- Needed: 300 shafts a year for two small servo motors that share every part but stator and rotor. Each drives a robot joint by a belt.
- Zero is the motor's front face; positive runs toward the encoder.
- Pulley: bore 6, 7.4 mm wide, middle at −9, 2 × 2 × 6 key. The belt's pitch radius is 8.6 mm.
- Two bearings 6 × 13 × 5, at 1.5 to 6.5 and at 33 to 38. The front one locates the shaft.
- Rotor: bore 17, bonded, starting at 10; 12 or 20 mm long.
- Brake disc: bore 6, 46 to 54, 2 × 2 × 6 key.
- Encoder magnet: 4 × 2 mm, diametrally magnetised, face at 73.7.
- Peak torque 0.56 N·m, brake 0.5 N·m, up to 5400 rpm.

One shaft has to take either rotor, so I make the 17 mm seat 20 mm long. The short rotor simply leaves part of it bare. A 19 mm collar sets both at the same place.

Pulley, bearings and brake all have 6 mm bores. Both ends are therefore one plain diameter, 0.02 mm under size, and parts slide on by hand. The front bearing meets an 8 mm shoulder and is bonded there. At the rear the shoulder stops 0.2 mm short, so that bearing is free to find its place.

The overhung pulley loads the shaft most. The belt pulls with 0.56 N·m / 8.6 mm = 65 N, 13 mm ahead of the bearing's middle. On 6 mm that gives about 40 MPa in bending, and twice as much is still low if pretension doubles the pull.

I turn it from stainless 303, practically non-magnetic, because the magnet sits in the end of the tail. The two keyways are alike and lie in line, so one cutter mills both in one set-up.

The model, in build123d:

```python
"""Small shaft."""

import math
from types import SimpleNamespace as Sizes
from build123d import *

Z = Vector(0, 0, 1)
PITCH = {2: 0.4, 2.5: 0.45, 3: 0.5, 4: 0.7, 5: 0.8, 6: 1}  # ISO metric coarse
SLIP = 0.04  # play of a pilot, off the shaft; also the bond line of stators and rotors
SNUG, END_PLAY = 0.02, 0.2  # a journal slides into its bearing or hub, at 6 mm a little looser than g6; one bearing locates a small shaft, and the other stands clear of its shoulder
LEAD = 0.3  # lead-in chamfer


def at_z(z, spots):
    return [Vector(x, y, z) for x, y in spots]


def drilled(d, points, out, depth, through=True, kind="drill", bore=None, sink=0):
    """A row of like holes. points: their mouths; out: the way out of them; bore: (diameter, depth) of a counterbore; sink: a countersink's diameter."""
    return Sizes(d=d, points=points, out=Vector(out), depth=depth, through=through, kind=kind, bore=bore, sink=sink)


def pilot_drill(row):
    """Diameter and full depth of the drill that opens a row of holes."""
    if row.kind == "tap":
        return round(row.d - PITCH[row.d], 2), row.depth + 2 * PITCH[row.d]
    return (round(row.d - 0.2, 1), row.depth + 0.8) if row.kind == "ream" else (row.d, row.depth)


STATOR_40 = Sizes(od=40, stack=8, ends=3.6, gap_d=25.5, gap=0.4, bore=17, rim=1.5, slots=12, poles=14, over=2, tail=0)
BRAKE_56 = Sizes(od=56, length=29, pcd=48, disc=5, plate=3, bore=8, hub=14, hub_l=10)
BRAKE_46 = Sizes(od=46, length=25, pcd=40, disc=4, plate=2.5, bore=6, hub=10.5, hub_l=8)
PULLEY_W, PULLEY_OUT = 7.4, 9  # small pulley: width, middle ahead of the motor's face
LARGE = Sizes(name="Large", od=66, stack_z=20, front="6901", front_z=8.5, rear="6800", rear_z=37, brake_z=44, brake=BRAKE_56, lock_z=40.5, brake_screw=35)
SMALL = Sizes(name="Small", od=46, stack_z=12, front="686", front_z=1.5, rear="686", rear_z=33, brake_z=46, brake=BRAKE_46, lock_z=36, brake_screw=30)
MAGNET_OUT = 2.7
LARGE_TAIL, SMALL_TAIL = (m.brake_z + m.brake.length + MAGNET_OUT for m in (LARGE, SMALL))
SMALL_TIP = -PULLEY_OUT - PULLEY_W / 2
SMALL_SHAFT = [(0, SMALL_TIP), (6 - SNUG, SMALL_TIP, LEAD), (6 - SNUG, 6.5), (8, 6.5), (8, 8.5), (19, 8.5, LEAD), (19, 10), (STATOR_40.bore - SLIP, 10), (STATOR_40.bore - SLIP, 30, 0.5),
               (8, 30), (8, SMALL.rear_z - END_PLAY), (6 - SNUG, SMALL.rear_z - END_PLAY), (6 - SNUG, SMALL_TAIL, LEAD), (0, SMALL_TAIL)]
SMALL_KEY = Sizes(w=2, length=6, z=SMALL.brake_z + 4, floor=1.8)


def key_at(key, z):
    return Sizes(**{**vars(key), "z": z})


PULLEY_KEY = key_at(SMALL_KEY, -PULLEY_OUT)
MAGNET_D, MAGNET_T = 4, 2


def magnet_seat(z, out):
    return drilled(MAGNET_D + 0.05, at_z(z, [(0, 0)]), out, MAGNET_T, False, "flat")


SIDE = Plane.YZ
TOP = Plane.XY
CUT = Mode.SUBTRACT


def lathe_points(profile):
    """(radius, z) round a profile of (diameter, z) or (diameter, z, chamfer) corners."""
    spots, points = [Vector(p[0] / 2, p[1]) for p in profile], []
    for k, corner in enumerate(profile):
        near = (spots[k - 1], spots[(k + 1) % len(spots)])
        points += [spots[k] + (n - spots[k]).normalized() * corner[2] for n in near] if len(corner) > 2 else [spots[k]]
    return [(p.X, p.Y) for p in points]


def spun(profile):
    return Solid.revolve(Face(Wire.make_polygon([(r, 0, z) for r, z in lathe_points(profile)])), 360, Axis.Z)


def turn(profile, plane=TOP, at=(0, 0), mode=Mode.ADD):
    frame = Plane(plane.from_local_coords(at), plane.x_dir, plane.z_dir)
    with BuildSketch(Plane(frame.origin, frame.x_dir, -frame.y_dir)) as half:
        Polygon(*lathe_points(profile), align=None)
    revolve(half.sketch.faces(), Axis(frame.origin, frame.z_dir), mode=mode)


def slab(outline, plane, low, high, mode=Mode.ADD, edge=0, edge_low=0):
    """Extrudes an outline from low to high along the plane's normal; edge and edge_low round its two ends."""
    solid = extrude(plane.offset(low) * outline, amount=abs(high - low), dir=plane.z_dir * math.copysign(1, high - low), mode=Mode.PRIVATE)
    for radius, level in ((edge, high), (edge_low, low)):
        if radius:
            solid = solid.solid().fillet(radius, [e for e in solid.edges() if abs((e @ 0.5 - plane.origin).dot(plane.z_dir) - level) < 1e-4])
    if mode != Mode.PRIVATE:
        add(solid, mode=mode)
    return solid


def drop(r1, r2, a, b):
    """Two circles and the tangents between them."""
    a, b = Vector(*a), Vector(*b)
    along, lean = (b - a).normalized(), (r1 - r2) / (b - a).length
    across = Vector(-along.Y, along.X) * math.sqrt(1 - lean ** 2)
    p, q = along * lean + across, along * lean - across
    return Face(Wire([Edge.make_line(b + p * r2, a + p * r1), Edge.make_three_point_arc(a + p * r1, a - along * r1, a + q * r1),
                      Edge.make_line(a + q * r1, b + q * r2), Edge.make_three_point_arc(b + q * r2, b + along * r2, b + p * r2)]))


def drill(rows):
    """Threads are plain at the major diameter; a blind hole ends in its drill's point, or flat if its kind is "flat", like the magnet's seat."""
    for row in rows:
        core, deep = pilot_drill(row)
        mouth = [(row.bore[0], 1), (row.bore[0], -row.bore[1]), (row.d, -row.bore[1])] if row.bore else [(row.sink + 2, 1), (row.d, (row.d - row.sink) / 2)] if row.sink else [(row.d, 1)]
        if row.through or row.kind == "flat":
            end = [(row.d, -row.depth - row.through), (0, -row.depth - row.through)]
        else:
            end = [(row.d, -row.depth), (core, -row.depth)] * (core < row.d) + [(core, -deep), (0, -deep - core / 2 * math.tan(math.radians(20)))]
        tool = spun([(0, 1), *mouth, *end])
        add([Plane(p, z_dir=row.out).location * tool for p in row.points], mode=CUT)


def keyway_outline(key):
    return drop(key.w / 2, key.w / 2, (0, key.z - (key.length - key.w) / 2), (0, key.z + (key.length - key.w) / 2))


def keyway(key):
    slab(keyway_outline(key), SIDE, key.floor, key.floor + key.w, CUT)


SMALL_SHAFT_HOLES = [magnet_seat(SMALL_TAIL, Z)]

with BuildPart() as shaft:
    turn(SMALL_SHAFT)
    keyway(SMALL_KEY)
    keyway(PULLEY_KEY)
    drill(SMALL_SHAFT_HOLES)

result = shaft.part
```
